The lid of a cooking pan is a glass dome whose edge needs guarding. This piece guards it, rests on the pan and keeps the lid centred.

- Glass: 270 mm across, 4 mm thick, domed to 405 mm outside radius. Its edge is 3.8 mm high, rounded 1.5 mm above and 1 mm below. It can't be worked or heated strongly.
- Pan: mouth radius 130 mm at the rim, narrowing 0.15 mm per mm of depth. The rim's top is flat and reaches 134.5 mm radius, with both edges rounded 1 mm.
- The lid weighs about 7 N, sits at any angle and lifts straight off.
- Condensate must run back into the pan, and no sharp cut edge may hang inside it.
- Stay within 142 mm radius, to leave room for fingers at the pan's handles.
- Steam, washing, 180 °C. 50,000 a year.

One strip of stainless 304, 0.5 mm thick, does all three jobs. It is rolled to a hoop, butt welded and widened to its profile. A strip wastes far less steel than a ring cut from sheet.

The outer wall has 136 mm radius, so the glass drops in with 0.5 mm a side. The top is then rolled over the dome to 132.5 mm radius, which laps the glass by 2.5 mm and holds it without glue.

Under the glass the strip runs flat and rests on the pan's rim. It then turns down into a skirt of 129 mm radius, 5.5 mm deep, with the same taper as the mouth. That leaves a gap of 1 mm a side. The lid slides only about 0.6 mm off centre before the bend above the skirt meets the rim's rounded edge.

The skirt ends in a hem about 2 mm high, rolled shut. It hides the strip's lower cut edge and leaves no trough for condensate. A little water can still cling where the glass meets the band, and in the hem's slit, which is 0.1 mm wide and opens upward.

The part in CadQuery (millimetres):

```python
"""Rim band, placed as on the pan: z = 0 is the hob, and the rim's top is at z = pan_h."""

from math import sqrt
import cadquery as cq

mouth_r, pan_h = 130, 64
mouth_flare = 0.15  # slope of the wall inside the mouth, which the lid's skirt follows
dome_r = 405
dome_z = 91.5
band_r, lip_r, band_top_round, band_bend = 136, 132.5, 2.5, 1.5
band_t = 0.5
skirt_r, skirt_h = mouth_r - 1, 5.5
hem_w, hem_gap = 2, 0.1  # the skirt ends in a hem that is rolled shut, so condensate runs off it into the pan


def on_dome(r, radius=dome_r, top=dome_z):
    """The height of a dome (the glass, unless another is given), r from the axis."""
    return top - radius + sqrt(radius**2 - r**2)


band_mid_r = band_r - band_t / 2
top = [(r, on_dome(r, dome_r + band_t / 2, dome_z + band_t / 2)) for r in (band_mid_r, lip_r)]
gap = hem_gap
hem_flare = mouth_flare

half = band_t / 2
foot_z, seat_z = pan_h - skirt_h + half, pan_h + half
skirt = [(skirt_r - half - mouth_flare * (pan_h - z), z) for z in (foot_z, seat_z)]
hem = [(skirt[0][0] - band_t - gap + hem_flare * rise, foot_z + rise) for rise in (hem_w - gap, 0)]
bends = [0.4 * gap, 0.4 * gap, band_bend, band_bend, band_top_round]

# the two sides of the sheet, half its thickness either way from the middle line
path = [cq.Vector(*p) for p in (*hem, *skirt, (band_mid_r, seat_z), *top)]
legs = [(b - a).normalized() for a, b in zip(path, path[1:])]
normals = [cq.Vector(-d.y, d.x) for d in legs]
miters = [
    (a + b) * (half / (1 + a.dot(b)))
    for a, b in zip(normals[:1] + normals, normals + normals[-1:])
]
left = [p + m for p, m in zip(path, miters)]
right = [p - m for p, m in zip(path, miters)]

profile = cq.Sketch().polygon([*left, *reversed(right), left[0]])
for i, bend in enumerate(bends, 1):
    turns_left = legs[i - 1].cross(legs[i]).z > 0
    inner, outer = (left[i], right[i]) if turns_left else (right[i], left[i])
    for corner, radius in ((inner, bend), (outer, bend + band_t)):
        profile = (
            profile.reset()
            .vertices(cq.selectors.NearestToPointSelector(corner.toTuple()))
            .fillet(radius)
        )
profile = profile.reset()

result = cq.Workplane("XZ").placeSketch(profile).revolve(360, (0, 0, 0), (0, 1, 0))
```
